Two battery packs, each 21 × 62 mm and 22.5 mm deep and weighing 62 g, ride on a camera arm between two tubes that slope at 45°, and this part holds them so that either can be lifted out with its plug still in. Measured from its centre, with y along the tubes, it lies from below against the backs of four tube clamps that leave 48 mm between them and have M3 screws at x ±27.5, y ±27; the XT30 plugs leave at the +y end, centred 12 mm above the packs' undersides, and a lid above is held by M3 thumb screws at y ±36 on the centre line. Weight on the arm costs balance, and 40 are needed a year.

Thin walls, two deep pockets and flanges in one light piece suit sintered PA12, and 40 a year would not repay a mould.

The body is 47 × 80 mm, so it goes up between the clamps with 0.5 mm on each side. Two strips, 13 mm wide and 1.5 mm thick, reach out under the clamps' backs, and the clamps' own screws hold them.

Each pocket is 0.6 mm larger than its pack both ways. That leaves 1.2 mm of wall between the packs and 1.3 mm outside them, enough for 62 g each. The pockets are as deep as the packs, so a flat lid holds them down.

At the +y end a notch 13 mm wide, open at the top, lets a pack rise with its plug in. Pockets at the other end take out weight. Between them, at both ends, stands solid material with a 4 mm bore for a threaded insert, since thumb screws would soon strip bare nylon.

The model, in CadQuery:

```python
"""Battery tray. Holds the gimbal's two packs between the slanting tubes, with a wall between them; y runs along the tubes, and z up from the packs' undersides, which are level with the clamps' backs."""

import cadquery as cq

TUBE_Y = 42  # from the centre to each tube's axis, here along x
CLAMP_W = 13
CLAMP_H = 12
CLAMP_BOLT = 14.5
KNEE_CLAMPS = (-27, 27)
CASE_Y = 23.5
TRAY_L, TRAY_SCREWS, PACK, PACK_X = 80, (-36, 36), (22.5, 21, 62), 11.4


def both(half):
    return -half, half


def blocks(centres, x, y, z, r=0):
    """Boxes of size x by y between two heights, with the upright edges rounded."""
    boxes = cq.Workplane("XY", origin=(0, 0, z[0])).pushPoints(centres).rect(x, y).extrude(z[1] - z[0])
    return boxes.edges("|Z").fillet(r) if r else boxes


def rods(d, centres, top, depth):
    """Cylinders down from the given height."""
    return cq.Workplane("XY", origin=(0, 0, top)).pushPoints(centres).circle(d / 2).extrude(-depth)


tray = blocks([(0, 0)], 2 * CASE_Y, TRAY_L, (-1.5, PACK[0]), r=3)
tray = tray.cut(blocks([(x, 0) for x in both(PACK_X)], PACK[1] + 0.6, PACK[2] + 0.6, (0, PACK[0])))
tray = tray.union(blocks([(0, y) for y in KNEE_CLAMPS], 2 * (TUBE_Y - CLAMP_BOLT + 3.5), CLAMP_W, (-1.5, 0), r=2))
tray = tray.cut(rods(3.4, [(x, y) for x in both(TUBE_Y - CLAMP_BOLT) for y in KNEE_CLAMPS], 0, 1.5))
tray = tray.cut(blocks([(x, TRAY_SCREWS[0] + 0.25) for x in both(12.5)], 17, 4.9, (0, PACK[0]), r=1))
tray = tray.cut(
    blocks(
        [(x, (PACK[2] + TRAY_L) / 4) for x in both(PACK_X)],
        13,
        (TRAY_L - PACK[2]) / 2,
        (CLAMP_H - 5, PACK[0]),
    )
)  # a pack lifts out with its XT30 plug in
tray = tray.cut(rods(4, [(0, y) for y in TRAY_SCREWS], PACK[0], 5.5))

result = tray
```
